Needed: 800 a year, four to a pump. They hold the plate that carries the pump head in front of the case.

- The plate's back lies 24 mm in front of the case's front wall. The four sit at the corners of a 110 mm square.
- From behind, an M6 screw comes through the wall and reaches 12.5 mm into the part.
- From the front, a countersunk M6 screw comes through the plate and reaches 10 mm in.
- Head and plate weigh about 6 kg, with their centre some 55 mm in front of the wall.
- The part must be kept from turning while either screw is tightened.
- It stands in the open, where spills drip and the pump is wiped with 70% ethanol.

The weight is no problem: 59 N × 55 mm = 3.2 N·m, shared over a 110 mm spacing by two pairs, pulls or pushes each part with about 15 N. What matters is a square seat, equal length and resistance to spills.

I turn it from stainless 303 bar, which resists the cloth and cuts and taps cleanly. It is 15 mm across for a broad seat on the thin wall, and faced to 24 mm.

One M6 thread runs right through and serves both screws. They take 12.5 + 10 = 22.5 mm of the 24, so their tips stay 1.5 mm apart.

Two flats, 13 mm across and 8 mm long, lie at the plate's end. A spanner can hold the part there while the screws are driven.

The model, in FreeCAD:

```python
"""Standoff."""

import FreeCAD as App
import Part
from FreeCAD import Vector

STANDOFF_L = 24
POST_D = 15
STANDOFF_FLATS = (13, 8)  # across, long


def make_sleeve(inside, outside, length):
    sleeve = Part.makeCylinder(outside / 2, length)
    return sleeve.cut(Part.makeCylinder(inside / 2, length))


def flats(piece, across, start, length):
    """A pair of flats on the round piece."""
    right = Part.makeBox(10, 20, length, Vector(across / 2, -10, start))
    left = Part.makeBox(10, 20, length, Vector(-across / 2 - 10, -10, start))
    return piece.cut(right).cut(left)


across, length = STANDOFF_FLATS
standoff = make_sleeve(6, POST_D, STANDOFF_L)
standoff = flats(standoff, across, STANDOFF_L - length, length)

result = standoff.removeSplitter()
Part.show(result)
```
